Closing the spring end of a pump's pressure valve, this cap holds the adjusting screw and stops the valve's spool. The valve body has an M14 x 1 thread 8.5 mm deep and a 13 mm bore behind it, with a copper ring of 14 x 18 x 1.5 mm on its face. Measured inward from that face, the spool's 12 mm collar rests with its front at 15 mm and must be stopped after 2 mm of travel, with up to 160 N behind it. Inside goes a spring of 9.5 mm diameter, 16 mm long as set, with a 2 mm seat that an M6 screw with a locknut must be able to back off by 3.5 mm. The oil is at case pressure, the pump's case passes 19 mm from the cap's axis, and 1,500 are wanted yearly.

Everything here is round except the wrench flats, so the cap is turned from free-cutting bar and the hexagon milled.

The nose does the stopping. It reaches 13 mm into the body, 2 mm short of the resting collar. Its 12.4 mm outside clears the 13 mm bore, and its 10 mm inside takes the spring, so the 12 mm collar lands on a ring 1 mm wide. At 160 N that is under 5 MPa.

The bore is 19.5 mm deep from the nose. With spring and seat in place, that leaves the 3.5 mm for backing off. The last 5 mm of the cap carry the M6 thread, and the locknut bears on the end.

An 18 mm collar, 4 mm thick, covers the copper ring. The thread is relieved beside it so that it seats flat. The hexagon is 15 mm across flats, which leaves room for a socket beside the case.

The part in CadQuery (millimetres):

```python
"""Control cap. Z points out of the valve body, from the collar's underside, which lies on the copper ring 1.5 mm outside the body's face."""

import cadquery as cq

SPOOL_TRAVEL = 2
COLLAR_T = 2
CAP_TAP, CAP_BORE, CAP_RING, CAP_END = (13, 17, 14, 8.5), 10, 1.5, 5  # M14 x 1
CONTROL_CAP = dict(flats=15, length=10)
CAP_COLLAR = (18, 4)


def turned(outline):
    return cq.Workplane("XZ").polyline(outline).close().revolve(360, (0, 0, 0), (0, 1, 0))


CAP_NOSE = COLLAR_T + SPOOL_TRAVEL - CAP_TAP[1] - CAP_RING  # stops the spool
CAP_SPIGOT = [(6.2, CAP_NOSE), (6.2, -CAP_TAP[3]), (7, 0.8 - CAP_TAP[3]), (7, -2), (6.3, -2), (6.3, 0)]


def make_cap(flats, length):
    return (
        cq.Workplane("XY")
        .polygon(6, flats, circumscribed=True)
        .extrude(length)
        .rotate((0, 0, 0), (0, 0, 1), 30)
        .cut(turned([(flats / 2 - 0.5, length), (flats / 2 + 3, length - 2), (flats / 2 + 3, length)]))
        .union(cq.Workplane("XY").circle(CAP_COLLAR[0] / 2).extrude(CAP_COLLAR[1]))
        .union(turned([(0, CAP_NOSE), *CAP_SPIGOT, (0, 0)]))
        .faces("<Z")
        .workplane()
        .hole(CAP_BORE, length - CAP_END - CAP_NOSE)
        .faces(">Z")
        .workplane()
        .hole(6)  # M6
    )


result = make_cap(**CONTROL_CAP)
```
